To drive the arc off a contactor's contacts, the pole's own 250 A must circle a laminated core and set up about 0.02 T between steel plates 40.6 mm apart. The core's insulating sleeve is 30 mm across, and a copper arch with 71 mm between its legs surrounds the coil. From the core's axis, the line bar's flat, 16 mm wide, is centred 24 mm below and runs toward the panel; the post's side face, 10 mm deep, lies 41 to 51 mm below and is met 24 mm nearer the panel. Both faces look the same way along the axis, the post's 25 mm further on, and current from the line bar must circle clockwise as seen from the line bar's side; we need 1,500 a year.

A coil in series reverses its field together with the arc's current, so the push always has the same direction. The field asks for µ0 × 2.75 × 250 / 0.0406 = 0.02 T, neglecting leakage, and 2.75 turns also end where the bar can run straight to the post.

I wind it on edge from 16 × 6 mm copper bar, which carries 2.6 A/mm². On edge, the turns take little length: 25 mm / 2.75 gives a pitch of 9.1 mm and 3.1 mm of air between them. One more turn would leave only 0.7 mm. The mean radius of 24 mm gives a bore of 32 mm, 1 mm clear of the sleeve all round, and an outside of 64 mm, at least 3 mm clear of the arch's legs. At that radius the outer edge stretches by 8 / 24 = 33%, so the bar is annealed first.

A straight end of 24 mm laps the line bar and the other covers the post's full 10 mm. Both are brazed, and the coil is then tinned.

The model, in build123d:

```python
"""Front blowout coil. Bar wound on edge, from the line bar on side out to the post; its field drives the arc up the chute.

The origin is on the core's axis, level with the line bar's face; x points down, y away from the panel, and z along the axis toward the post's face.
"""

from math import radians, sin, tan
from build123d import *

BLOW = (168, 126)
BLOW_R = 24
BLOW_TURNS = 2.75
BAR_W = 16
BAR_T = 6
BAR_Y = 13
LAP = 24
POST_X = 117
POST_W = 24
BLOW_PITCH = (BAR_Y + POST_W / 2) / BLOW_TURNS
UP = (Align.CENTER, Align.CENTER, Align.MIN)


def rounded(points, closed):
    """Lines through (x, y) or (x, y, corner radius)."""
    p, edges, last = [Vector(*q[:2]) for q in points], [], None
    for i, q in enumerate(points):
        start = end = p[i]
        if len(q) > 2:
            a, b = (p[i - 1] - p[i]).normalized(), (p[(i + 1) % len(p)] - p[i]).normalized()
            half = radians(a.get_angle(b)) / 2
            start, end = p[i] + a * q[2] / tan(half), p[i] + b * q[2] / tan(half)
        if last is None:
            first = start
        elif (start - last).length > 1e-6:
            edges.append(Edge.make_line(last, start))
        if len(q) > 2:
            edges.append(Edge.make_three_point_arc(start, p[i] + (a + b).normalized() * (q[2] / sin(half) - q[2]), end))
        last = end
    return Wire(edges + [Edge.make_line(last, first)] * closed)


def outline(*points, mode=Mode.ADD):
    """Sketches a polygon, anticlockwise, with its corner radii."""
    add(Face(rounded(points, True)), mode=mode)


def span(x0, x1, y0, y1, r=0, mode=Mode.ADD):
    """Sketches a rectangle by its sides."""
    (x0, x1), (y0, y1) = sorted((x0, x1)), sorted((y0, y1))
    outline(*[(x, y, r) if r else (x, y) for x, y in ((x0, y0), (x1, y0), (x1, y1), (x0, y1))], mode=mode)


out = -1

with BuildPart() as quarter:
    with BuildLine():
        Helix(BLOW_PITCH, BLOW_PITCH / 4, BLOW_R)
    with BuildSketch(Plane.XZ):
        span(BLOW_R - BAR_W / 2, BLOW_R + BAR_W / 2, 0, BAR_T)
    sweep(is_frenet=True)
with BuildPart() as p:
    with Locations(*[Pos(0, 0, i * BLOW_PITCH / 4) * Rot(0, 0, 90 * i) for i in range(round(4 * BLOW_TURNS))]):
        add(quarter.part)
    with Locations((BLOW_R, -LAP / 2, 0)):
        Box(BAR_W, LAP, BAR_T, align=UP)
    with Locations(((BLOW[0] - POST_X) / 2, -BLOW_R, BLOW_TURNS * BLOW_PITCH)):
        Box(BLOW[0] - POST_X, BAR_W, BAR_T, align=UP)

result = p.part if out < 0 else mirror(p.part, Plane.XY)
```
